- Inner half of a clamp that joins a landing leg's strut to its skid. The outer half has trapped M3 nuts.
- Datum: the skid's axis where the strut's axis meets it; y along the skid, z up the strut, x outward. The halves meet at x = 0.
- Skid: 14 mm tube along y, with M3 cross holes at y = ±20.
- Strut: 16 mm tube that starts at z = 9, with an M3 cross hole at z = 27.
- The outer half has five screws: through those three holes, and at y = ±15, z = 13.
- The strut leans 18°, inward toward its top, and level ground lies 14 mm below the skid's axis. The skid must be free to bend down to the ground before the clamp touches it.
- Load: 250 N between skid and strut. Grit and water. 60 a year.

Two tubes cross here at right angles, and the ground is tilted to the strut. I print the cap in PA12: the two half bores and the slanted underside come out in one piece, without tooling.

In side view it is 56 mm wide along the skid and narrows to 26 mm at z = 37, so it grips the skid over its whole width and 28 mm of the strut. It is 10.7 mm thick. I hold its face back 0.3 mm from the joint, so that the screws close on the tubes and not on each other's plastic.

All five holes are 3.4 mm. Three of the screws pass through the tubes, so neither can turn or slide even if the nylon creeps and the grip slackens.

The underside is cut level with the ground, 6.5 mm below the skid's axis. The tube reaches 7 mm down, and the clamp is open beneath it. In a hard landing the skid therefore touches first.

The part in FreeCAD (millimetres):

```python
"""Tee cap."""

import FreeCAD as App
import Part
from FreeCAD import Vector

M3_CLEAR = 3.4
LEG_ANGLE = 18
SKID_D = 14
STRUT_D = 16
STRUT_START = 9
STRUT_BOLTS = (27, 224)
TEE_IN = 11
TEE_EDGE = [(28, -11), (28, 11), (13, 37)]
TEE_GAP = 0.6
TEE_SCREWS = [(15, 13), (20, 0)]
TEE_MOUTH = 10


def both_sides(points):
    """Points on the +x side, then their mirror images: a closed outline."""
    return [*points, *[(-x, *rest) for x, *rest in reversed(points)]]


TEE_HOLES = [*both_sides(TEE_SCREWS), (0, STRUT_BOLTS[0])]

side = -1
thickness = TEE_IN
width = 2 * TEE_EDGE[0][0]

points = [Vector(side * TEE_GAP / 2, y, z) for y, z in both_sides(TEE_EDGE)]
profile = Part.Face(Part.makePolygon([*points, points[0]]))
tee = profile.extrude(Vector(side * (thickness - TEE_GAP / 2), 0, 0))

level = App.Placement(Vector(0, 0, 0), App.Rotation(Vector(0, 1, 0), LEG_ANGLE))
below = Part.makeBox(4 * TEE_IN, width, SKID_D, Vector(-2 * TEE_IN, -width / 2, 0.5 - 1.5 * SKID_D))
mouth = Part.makeBox(TEE_MOUTH, width, SKID_D, Vector(-TEE_MOUTH / 2, -width / 2, -SKID_D))
strut = Part.makeCylinder(STRUT_D / 2, TEE_EDGE[-1][1] - STRUT_START, Vector(0, 0, STRUT_START))
skid = Part.makeCylinder(SKID_D / 2, width, Vector(0, -width / 2, 0), Vector(0, 1, 0))

tee = tee.cut(below.transformed(level.toMatrix()))
tee = tee.cut(mouth.transformed(level.toMatrix()))
tee = tee.cut(strut)
tee = tee.cut(skid)
for y, z in TEE_HOLES:
    tee = tee.cut(Part.makeCylinder(M3_CLEAR / 2, 2 * thickness, Vector(-thickness, y, z), Vector(1, 0, 0)))

result = tee.removeSplitter()
Part.show(result)
```
